Under a centrifuge rotor's hollow body goes a closing plate that also backs the floors of six bottle wells. Take heights from the rotor's base.

The body offers a boss face at z = 100, 78 mm across, round a 54 mm metal core that reaches down to z = 92. Further out it has a flat foot at z = 12.5, to radius 121.5, then a cone rising outward at 20°; between the wells the hollow is open out to radius 194. On that cone each 98.6 mm well presses with 54 kN at 9,000 rpm.

A shell will be wound over the plate from radius 100 outward, with its inner face at z = 6. A steel hub enters from below: 84 mm across to z = 72, tapering to 60 at z = 91. Two loose-ended dowels lie in the core at z = 95.5, with their ends at radius 26.5, and must not creep out.

Balancing needs metal-free stock that can be ground away low down, above z = 0. We build 800 a year.

Each well floor presses with 54,000 N over 7,640 mm², about 7 MPa, and the shell holds the plate up against it. The plate is therefore nearly 9 mm thick under the middle of the wells. Further out its underside rounds up towards the rotor's side, and it thins to an edge about 2 mm high at radius 195. It is SMC in a carbon-fabric epoxy grade, compression moulded to size, with no undercut.

From the wells it drops to a flat foot, then climbs as a steep cone, 7 to 8 mm thick, to a crown under the boss. The cone stays clear of the hub and draws easily from the tool.

The plate is bonded on, and the well floors must seat first, for they carry the load. Their glue line is 0.15 mm; at crown and foot it is 0.5 mm, which takes up the moulding's errors.

The crown's bore is 54.2 mm. It closes round the core and traps the dowels, whose ends are about 0.7 mm inside it.

A ring between radius 84 and 99 stands down to z = 1. It is spare, and is ground for balance.

CAD program (FreeCAD, mm):

```python
"""Pressure plate."""

import FreeCAD as App
import Part
from FreeCAD import Vector
from math import cos, radians, sin, tan

TILT = 20
WELL_D = 98.6
SAMPLE_R = 194
FLOOR_Z = 29.5
FLOOR_ROUND = 16
SIN, COS, TAN = sin(radians(TILT)), cos(radians(TILT)), tan(radians(TILT))
FLOOR_R = SAMPLE_R - FLOOR_ROUND * (1 - SIN) - (WELL_D / 2 - FLOOR_ROUND) * COS
WELL = App.Placement(Vector(FLOOR_R, 0, FLOOR_Z), App.Rotation(Vector(0, 1, 0), -TILT))
ANNULUS_R, ANNULUS_TOP = 152, 220
SIDE_WALL = 4.5
FLOOR_WALL = 5.5
ANNULUS_WALL = 3
FOOT_Z = 12.5
BOSS_Z = 100
PLATE_WALL, CROWN_WALL, CROWN_R, CONE_R, PLATE_R = 9, 8, 44, 84, 195
BOND, CROWN_BOND = 0.15, 0.5  # glue lines: the well floors seat first
LAND_Z = 1  # a spare ring, ground for balance in the lower plane
BELLY_ROUND = 36
LIP_R = 139
SHELL_WALL, BASE_R, LIP_ROOT_Z = 6, 100, 215
INSERT_D = 54
INSERT_Z = BOSS_Z - CROWN_WALL


def section(*corners):
    """Half of a section through the axis; a corner is (r, z) or, after the first, (r, z, radius)."""
    points = [Vector(corner[0], 0, corner[1]) for corner in corners]
    edges = []
    last = points[0]
    for i in range(1, len(points)):
        point = points[i]
        if len(corners[i]) == 3:
            radius = corners[i][2]
            back = (points[i - 1] - point).normalize()
            ahead = (points[(i + 1) % len(points)] - point).normalize()
            half_angle = back.getAngle(ahead) / 2
            start = point + back * (radius / tan(half_angle))
            middle = point + (back + ahead).normalize() * (radius / sin(half_angle) - radius)
            end = point + ahead * (radius / tan(half_angle))
            edges.append(Part.LineSegment(last, start).toShape())
            edges.append(Part.Arc(start, middle, end).toShape())
            last = end
        else:
            edges.append(Part.LineSegment(last, point).toShape())
            last = point
    edges.append(Part.LineSegment(last, points[0]).toShape())
    return Part.Face(Part.Wire(edges))


def revolve(face):
    """Full turn about the z axis."""
    return face.revolve(Vector(0, 0, 0), Vector(0, 0, 1), 360)


def side_r(z, wall):
    """Radius of the cone that lies a wall outside the wells."""
    return FLOOR_R + (WELL_D / 2 + wall) / COS - (z - FLOOR_Z) * TAN


def side_z(r, wall):
    return (side_r(0, wall) - r) / TAN


def under_z(r, wall):
    """Height of the cone that lies a wall under the well floors."""
    return FLOOR_Z - wall / COS + (r - FLOOR_R) * TAN


def under_r(z, wall):
    return (z - under_z(0, wall)) / TAN


def belly(side, under):
    """Where those two cones meet."""
    corner = WELL.multVec(Vector(WELL_D / 2 + side, 0, -under))
    return corner.x, corner.z


def mandrel():
    """The form that body and pressure plate give to the winding."""
    under, wall_r = FLOOR_WALL + PLATE_WALL, ANNULUS_R + ANNULUS_WALL
    return revolve(section((0, SHELL_WALL), (under_r(SHELL_WALL, under), SHELL_WALL, 30), (*belly(SIDE_WALL, under), BELLY_ROUND - SHELL_WALL),
                           (wall_r + 0.5, side_z(wall_r + 0.5, SIDE_WALL), 10), (wall_r, LIP_ROOT_Z), (LIP_R, ANNULUS_TOP), (0, ANNULUS_TOP)))


bore_r, top, foot = INSERT_D / 2 + 0.1, BOSS_Z - CROWN_BOND, FOOT_Z - CROWN_BOND
plate = revolve(section((bore_r, top), (bore_r + 0.15, INSERT_Z), (CROWN_R, INSERT_Z, 4), (CONE_R, SHELL_WALL), (PLATE_R, SHELL_WALL), (PLATE_R, under_z(PLATE_R, FLOOR_WALL + BOND)),
                        (under_r(foot, FLOOR_WALL + BOND), foot), (CONE_R + 5, foot, 3), (CROWN_R + 5, top, 10)))
plate = plate.common(mandrel())
ring = revolve(section((CONE_R, SHELL_WALL), (CONE_R + 3, LAND_Z, 2), (BASE_R - 2, LAND_Z, 2), (BASE_R - 1, SHELL_WALL)))
plate = plate.fuse(ring).removeSplitter()

result = plate
Part.show(result)
```
